A large alternator's rotor runs in one greased ball bearing, 90 x 190 x 43, inside a cast end shield. The bearing's inner side needs a cover that keeps grease away from the windings and limits how far the bearing can slide. Measure in mm from the shield's inner face.

- The bearing's seat is a bore of 190.03, open at that face, with its mouth bevelled to 192.03 over the last 3. The bearing's near side lies 12 inside it.
- The bearing may slide 2 toward the windings and must then stop, on its outer ring only.
- A spring behind the bearing pushes it this way with up to 900 N.
- The shaft is 108 in diameter here and turns at 1,500 rpm. It steps up to 136 at 55 from the face, on the windings' side.
- The shield's face round the bore is 256 across, with four holes of 9 on a 222 circle.
- Once the rotor is in, only the shield's outside can be reached.
- 60 a year.

Two jobs meet in one turned ring: a stop for the bearing and a wall for the grease.

The stop is a nose that reaches 10 into the seat. The bearing lies 12 inside, so it can slide 2. The nose is a ring from 168 to 189.8 in diameter, which keeps it on the outer ring. It also centres the cap in the seat with 0.23 of play. That allows a bore of 109 round the 108 shaft, a gap of 0.5 a side that holds grease back without rubbing. Inside the nose, a hollow gives the grease a space 16 deep beside the bearing.

The flange is 248 across and 14 thick. Its four M8 holes are tapped, because the screws must come from outside through the shield and nobody can hold a nut inside. The spring puts only 900 / 4 = 225 N on each.

Mild steel is enough for that. The cap is turned from a sawn ring, drilled, tapped and blackened.

CAD program (CadQuery, mm):

```python
"""Bearing cap. Keeps the grease from the windings, and stops the bearing's float."""

import cadquery as cq

BARREL_X0 = -1160
SPIGOT_L = 5
MAIN_BEARING, MAIN_BEARING_X = (90, 190, 43), -1210  # 6318
BEARING_FLOAT = 2
CAP_T = 14
CAP_CIRCLE = 222

BEARING_SEAT = MAIN_BEARING_X - BARREL_X0

outside, nose = MAIN_BEARING[1], BEARING_SEAT + MAIN_BEARING[2] + BEARING_FLOAT - SPIGOT_L
spigot_r = outside / 2 - 0.1
lead, r = 1, 0.8  # outside corners are chamfered, inside ones rounded

# Half section: x along the shaft, y the radius
part = (
    cq.Workplane("XY")
    .moveTo(nose + lead, 84)
    .lineTo(nose, 84 + lead)
    .lineTo(nose, spigot_r - lead)
    .lineTo(nose + lead, spigot_r)
    .lineTo(-r, spigot_r)
    .tangentArcPoint((0, spigot_r + r), relative=False)
    .lineTo(0, 124 - lead)
    .lineTo(lead, 124)
    .lineTo(CAP_T - lead, 124)
    .lineTo(CAP_T, 124 - lead)
    .lineTo(CAP_T, 54.5 + lead)
    .lineTo(CAP_T - lead, 54.5)
    .lineTo(4 + lead, 54.5)
    .lineTo(4, 54.5 + lead)
    .lineTo(4, 84 - 3)
    .tangentArcPoint((4 - 3, 84), relative=False)
    .close()
    .revolve(360, (0, 0, 0), (1, 0, 0))
)

holes = (
    cq.Workplane("YZ")
    .polarArray(CAP_CIRCLE / 2, 45, 360, 4)
    .circle(8 / 2)
    .extrude(CAP_T)
)

result = part.cut(holes)
```
